- The lower end of a vacuum filter funnel. It seals on the membrane, and a spinning ring pulls it down.
- Datum: the top of the base's rim, a flat land from 46 to 57 mm across, on which the foot stops.
- Filter support: 50 mm disc, its face 4 mm above the datum. Membranes of 47 or 50 mm, 0.15 mm thick, lie on it; the inner 40 mm stays open.
- Seal: silicone O-ring, 41 mm inside, 2 mm cord. It must stay in the foot when the funnel is lifted, yet come out for cleaning.
- Lock ring: 65 mm outside, 58 mm lip from 3 to 5.5 mm. It bears on a snap ring of 2.5 x 1 mm flat wire, which must sink out of the way at assembly.
- Cup: 1 mm stainless, 47 mm hole, underside at 26.2 mm, joined for good without a crevice.
- Water samples, ethanol, steam at 121 °C.
- 3,000 a year.

Since the foot stops metal to metal, its own depths set the seal's squeeze. The seal's roof is 5.8 mm above the lower face and the membrane's top is at 4.15 mm, so the 2 mm cord is pressed to 1.65 mm, or 17.5%, every time.

A 50.4 mm recess clears the support and takes both membrane sizes. The O-ring sits in a half dovetail, 43.8 mm at its mouth and 1.5 mm deep. This grips the ring's outside and leaves its inside open for rinsing.

The spigot is 57.8 mm across. Its snap-ring groove is 2.5 mm deep, so the wire can sink in fully while the lock ring passes. That leaves 1.2 mm of wall to the recess.

Above are a 65 mm flange, 9 mm thick, and a 49 mm neck. A 46.8 mm register, 1 mm high, centres the cup and is welded flush from inside. The throat narrows from 45 to 40 mm, so the sample runs down to the membrane. The foot is turned from 304 bar.

The model, in build123d:

```python
"""Funnel foot."""

from math import radians, tan
from build123d import *

EDGE = 0.5  # chamfer on handled edges
BREAK = 0.2  # radius at the dovetail's mouth
FILTER_GLAND = 1.65
RIM_TOP = 22.5
LOCK_D = 60
LOCK_PITCH = 2
OPEN_D, SEAT_BORE = 40, 50.4  # filter 47: open part, and a recess in the funnel that also takes 50 mm discs
SUPPORT_T = 9
SKIRT_H = 5
MEMBRANE_T = 0.15
SUPPORT_Z = RIM_TOP - SKIRT_H
MEMBRANE_Z = SUPPORT_Z + SUPPORT_T
LOCK_Z, COUPLING_D, LOCK_H = 13, 65, 15
LIP_D = LOCK_D - LOCK_PITCH
LIP_Z = 12.5
THREAD_TOP = RIM_TOP - LOCK_Z
SNAP_W = 2.5
SNAP_T = 1
SPIGOT_D, SPIGOT_H = LIP_D - 0.2, LOCK_H - THREAD_TOP + 0.2
FLANGE_T, NECK_D, NECK_H = 9, 49, 11.5
FLANGE_TOP = SPIGOT_H + FLANGE_T
NECK_TOP = FLANGE_TOP + NECK_H
THROAT_D = 45
REGISTER_D = 46.8
SNAP_GROOVE_D, SNAP_GROOVE_Z, SNAP_GROOVE_W = SPIGOT_D - 2 * SNAP_W, LIP_Z - SNAP_T - THREAD_TOP, 1.1
DOVETAIL_MOUTH, DOVETAIL_SLOPE, DOVETAIL_DEPTH = 43.8, 30, 1.5  # grips the O-ring's outside, the harder when hot
DOVETAIL_D = DOVETAIL_MOUTH + 2 * DOVETAIL_DEPTH * tan(radians(DOVETAIL_SLOPE))
ROOF_Z = MEMBRANE_Z + MEMBRANE_T + FILTER_GLAND - RIM_TOP
LAND_Z = ROOF_Z - DOVETAIL_DEPTH
CUP_T = 1


def disc(d, z0, z1, mode=Mode.ADD):
    """A cylinder on the z axis."""
    with Locations((0, 0, (z0 + z1) / 2)):
        Cylinder(d / 2, abs(z1 - z0), mode=mode)


def turned(*corners, mode=Mode.ADD):
    """Revolves an outline of (diameter, z) corners, closed along the z axis."""
    closed = [(0, corners[0][1]), *corners, (0, corners[-1][1])]
    revolve(Face(Wire.make_polygon([(d / 2, 0, z) for d, z in closed])), Axis.Z, mode=mode)


def rims(builder, *places):
    """The circular edges at each (diameter, z)."""
    circles = builder.edges().filter_by(GeomType.CIRCLE)
    return [e for e in circles for d, z in places if abs(2 * e.radius - d) + abs(e.arc_center.Z - z) < 1e-3]


with BuildPart() as foot:
    disc(SNAP_GROOVE_D, 0, SPIGOT_H)
    disc(SPIGOT_D, 0, SNAP_GROOVE_Z)
    disc(SPIGOT_D, SNAP_GROOVE_Z + SNAP_GROOVE_W, SPIGOT_H)
    disc(COUPLING_D, SPIGOT_H, FLANGE_TOP)
    disc(NECK_D, FLANGE_TOP, NECK_TOP)
    disc(REGISTER_D, NECK_TOP, NECK_TOP + CUP_T)
    turned((SEAT_BORE, 0), (SEAT_BORE, LAND_Z), (DOVETAIL_MOUTH, LAND_Z), (DOVETAIL_D, ROOF_Z), (OPEN_D, ROOF_Z),
           (OPEN_D, FLANGE_TOP), (THROAT_D, NECK_TOP + CUP_T), mode=Mode.SUBTRACT)
    chamfer(rims(foot, (COUPLING_D, SPIGOT_H), (COUPLING_D, FLANGE_TOP), (SEAT_BORE, 0), (SPIGOT_D, 0)), EDGE)
    fillet(rims(foot, (DOVETAIL_MOUTH, LAND_Z)), BREAK)

result = foot.part
```
